Under a drone's parcel gripper, light feet slide up when they touch the ground. Each foot hangs on two thin rods, and each rod needs an end piece that keeps it from falling out of its guide.

- Rod: 4.5 mm in diameter, plain, without thread or groove.
- Guide, measured up from its lower end: a 5 mm hole up to 45 mm, then an 8 mm hole up to 67 mm, open at the top. The end piece rests on the step between them.
- Travel: 65.5 mm upwards from that rest. The end piece leaves the guide and must find its way back in by itself.
- A foot with its rods weighs about 20 g and may drop the whole travel.
- Rain and dust, −20 to 40 °C.
- 800 a year.

The piece has to be larger than the 5 mm hole and run freely in the 8 mm one. At 7 mm it has 0.5 mm of room all round, enough for dust, and its lower face overlaps the step by 0.7 mm all round. That is plenty for half of a 20 g foot.

It is a plain cup. A blind hole, 4.7 mm wide and 7 mm deep, leaves 0.2 mm for glue on the bare rod, and the 1.2 mm top sets how far the rod goes in. The lower rim is tapered by 0.3 mm over 1 mm, so that it slips back into the guide when the foot drops. The top edge is rounded.

PA12 takes the knock of the fall and slides dry. The cups are so small that a year's 800 fill odd corners of a powder printer's batches, which is cheaper than a mould.

CAD program (build123d, mm):

```python
"""Stilt cap. z = 0 is its lower rim, which rests on the guide's step, 45 mm above the guide's lower end."""

from build123d import *

BOND = 0.2  # play of the rod in its glued hole, on the diameter
STILT_D = 4.5
STILT_CAP = (7, 7)


def outline(points, plane=Plane.XY, radius=0):
    """A closed sketch through the points; a third number rounds that corner."""
    with BuildSketch(plane) as sketch:
        Polygon(*[p[:2] for p in points], align=None)
        for p in points:
            if size := p[2] if len(p) > 2 else radius:
                fillet(sketch.vertices().sort_by_distance((*p[:2], 0))[0], size)
    return sketch.sketch


def turned(points):
    """A round part from its half section (radius, z)."""
    with BuildPart() as part:
        revolve(outline(points, Plane.XZ), Axis.Z)
    return part.part


(diameter, length), bore = STILT_CAP, (STILT_D + BOND) / 2

result = turned([(bore, 0), (diameter / 2 - 0.3, 0), (diameter / 2, 1), (diameter / 2, length + 1.2, 1), (0, length + 1.2), (0, length), (bore, length)])
```
